A position sensor reads the angle of a servo's output shaft from below. Something must turn the sensor with the shaft, without lost motion, yet pass no side load into it if the two axes are slightly out of line. The torque is only the sensor's friction.

Use the common axis, with z = 0 where the sensor shaft's flat begins.
- Sensor shaft: 2 mm, one flat facing +x, 0.5 mm from the axis, up to z = 2.2.
- Output shaft: a socket open downward, 3.1 mm in x by 3.7 mm in y, corners R0.8, centred at x = -0.3, from z = -1.0 to 2.4, with a chamfered mouth.

The pair must go together one way only, by hand. Travel is 180°, in a greased, closed case. Quantity: 20,000 a year.

Two close-fitting keys would either rattle or fight each other. I let small ribs take up the play instead, and mould the piece in acetal, which slides well and yields a little at the ribs.

The body is 2.8 × 3.5 mm and 2.2 mm high, with gaps to the socket's flat sides of 0.15 mm a side in x and 0.1 mm in y. The socket's corners are rounder than the body's and stop it sooner, after 0.07 mm along x. Four outer ribs reach 3.78 mm across y, so each side is crushed by 0.04 mm. Inside, the D-shaped hole clears the shaft by 0.1 mm. One rib behind and two on the flat grip it along x, again with 0.04 mm of crush.

So the coupler can slide along x in the socket and along y on the shaft, and an offset of up to 0.07 mm between the axes does not load the sensor.

The ribs taper where each part enters. The body sits 0.3 mm off the shaft's axis, as the socket does, so a half-turn error will not go together.

The part in FreeCAD (millimetres):

```python
"""Sensor coupler. Crush ribs grip the output shaft's socket and the sensor's flatted shaft without play; it slides one way in the one and the other way on the other."""

import FreeCAD as App
import Part
from FreeCAD import Vector

COUPLER_L = 2.8
COUPLER_W = 3.5
COUPLER_H = 2.2
COUPLER_R = 0.5
COUPLER_PLAY, CRUSH_RIB_D, CRUSH, OUTER_RIB_X, INNER_RIB_Y = 0.1, 0.6, 0.04, 0.55, 0.5
SOCKET_W = 3.7
SOCKET_X = -0.3  # socket and coupler lie off the axis, so that they go together one way only
POT_SHAFT_D = 2
POT_FLAT_X = 0.5


def flatted(d, flat_x, h):
    """A round with one flat, on +x."""
    beyond = Part.makeBox(d, 2 * d, h, Vector(flat_x, -d, 0))
    return Part.makeCylinder(d / 2, h).cut(beyond)


def coupler_slot():
    return flatted(POT_SHAFT_D + 2 * COUPLER_PLAY, POT_FLAT_X + COUPLER_PLAY, COUPLER_H)


d, lead = CRUSH_RIB_D, 0.5
block = Part.makeBox(COUPLER_L, COUPLER_W, COUPLER_H, Vector(SOCKET_X - COUPLER_L / 2, -COUPLER_W / 2, 0))
block = block.makeFillet(COUPLER_R, [e for e in block.Edges if e.BoundBox.ZLength > COUPLER_H / 2])
coupler = block.cut(coupler_slot())

outer_rib = Part.makeCylinder(d / 2, COUPLER_H - lead).fuse(
    Part.makeCone(d / 2, d / 6, lead, Vector(0, 0, COUPLER_H - lead))
)
inner_rib = Part.makeCone(d / 6, d / 2, lead).fuse(
    Part.makeCylinder(d / 2, COUPLER_H - lead, Vector(0, 0, lead))
)

ribs = []
rib_y = (SOCKET_W + 2 * CRUSH - d) / 2
for sx in (1, -1):
    for sy in (1, -1):
        ribs.append(outer_rib.translated(Vector(SOCKET_X + sx * OUTER_RIB_X, sy * rib_y, 0)))

# half a turn keeps this rib's seam inside the wall
back_rib = inner_rib.rotated(Vector(0, 0, 0), Vector(0, 0, 1), 180)
ribs.append(back_rib.translated(Vector(CRUSH - (POT_SHAFT_D + d) / 2, 0, 0)))
for s in (1, -1):
    ribs.append(inner_rib.translated(Vector(POT_FLAT_X - CRUSH + d / 2, s * INNER_RIB_Y, 0)))

result = coupler.multiFuse(ribs).removeSplitter()
Part.show(result)
```
